Two brackets carry an 8 g flight camera between them on a drone's deck, keep the motors' vibration from it, and let the pilot tilt it by hand through 30°. From a datum on the deck, at the camera's side face and straight below its pivot, the pivot is an M2 thread 3.5 mm deep in that face, 2.8 mm up; the deck has two M2 holes 3.9 mm outward, 5 mm ahead and 5 mm behind. No tool may be needed to tilt it, yet each side must hold 4 N·mm in a hard landing. We need 2,000 a year, and our printers run rigid plastics only.

A soft bracket can do both jobs: it damps the vibration, and when squeezed it grips the camera by friction. I mould it in TPU.

The pivot screw passes through a boss 5.6 mm across, and its head seats 6.2 mm from the camera. Tightened to 5.5 mm, the boss presses on the camera with an estimated 40 N. With a friction of 0.3 at about 2 mm radius, that holds 24 N·mm against the 4 asked for. An M2 x 8 screw then reaches 2.5 mm into the camera. Its head sits in a 4 mm recess.

The foot is 15.2 x 7 mm and 2.7 mm thick, with the two deck screws beside the boss. A 1.8 mm cheek rises 6.2 mm along the camera and steadies the boss. The bracket is symmetrical front to back, so one mould serves both sides. A slide forms the pivot hole.

CAD program (FreeCAD, mm):

```python
"""Camera bracket. The face at y = 0 lies against the camera."""

import FreeCAD as App
import Part
from FreeCAD import Vector

M2_CLEAR = 2.2
CAMERA_RISE = 2.8
BRACKET_L, BRACKET_W, BRACKET_T, BRACKET_SCREWS, BRACKET_SCREW_Y = 15.2, 7, 2.7, 10, 3.9
CHEEK_T, CHEEK_H, CHEEK_FOOT, CHEEK_TOP, PIVOT_BOSS_D, PIVOT_RECESS, PIVOT_GRIP = 1.8, 6.2, 10, 6.4, 5.6, 4, 5.5
PIVOT_SQUEEZE = 0.7  # of the soft boss under each camera screw: about 40 N, of which 30 degrees of tilt take off a twentieth


def prism(points, direction):
    points = [Vector(*p) for p in points]
    return Part.Face(Part.makePolygon(points + points[:1])).extrude(direction)


def pivot_hole(end=BRACKET_W):
    """The camera screw's hole through the bracket, and the recess for its head."""
    seat = PIVOT_GRIP + PIVOT_SQUEEZE
    hole = Part.makeCylinder(M2_CLEAR / 2, seat, Vector(0, 0, CAMERA_RISE), Vector(0, 1, 0))
    recess = Part.makeCylinder(PIVOT_RECESS / 2, end - seat, Vector(0, seat, CAMERA_RISE), Vector(0, 1, 0))
    return hole.fuse(recess)


x, c = BRACKET_L / 2, 1.2
foot = prism([(-x, 0, 0), (x, 0, 0), (x, BRACKET_W - c, 0), (x - c, BRACKET_W, 0),
              (-x + c, BRACKET_W, 0), (-x, BRACKET_W - c, 0)], Vector(0, 0, BRACKET_T))
cheek = prism([(-CHEEK_FOOT / 2, 0, 0), (CHEEK_FOOT / 2, 0, 0), (CHEEK_FOOT / 2, 0, BRACKET_T),
               (CHEEK_TOP / 2, 0, CHEEK_H), (-CHEEK_TOP / 2, 0, CHEEK_H), (-CHEEK_FOOT / 2, 0, BRACKET_T)],
              Vector(0, CHEEK_T, 0))
boss = Part.makeCylinder(PIVOT_BOSS_D / 2, BRACKET_W, Vector(0, BRACKET_W, CAMERA_RISE + 0.1), Vector(0, -1, 0))
bracket = foot.multiFuse([cheek, boss]).removeSplitter()
bracket = bracket.cut(pivot_hole())
for x in (-BRACKET_SCREWS / 2, BRACKET_SCREWS / 2):
    bracket = bracket.cut(Part.makeCylinder(M2_CLEAR / 2, BRACKET_T, Vector(x, BRACKET_SCREW_Y, 0)))

result = bracket.removeSplitter()
Part.show(result)
```
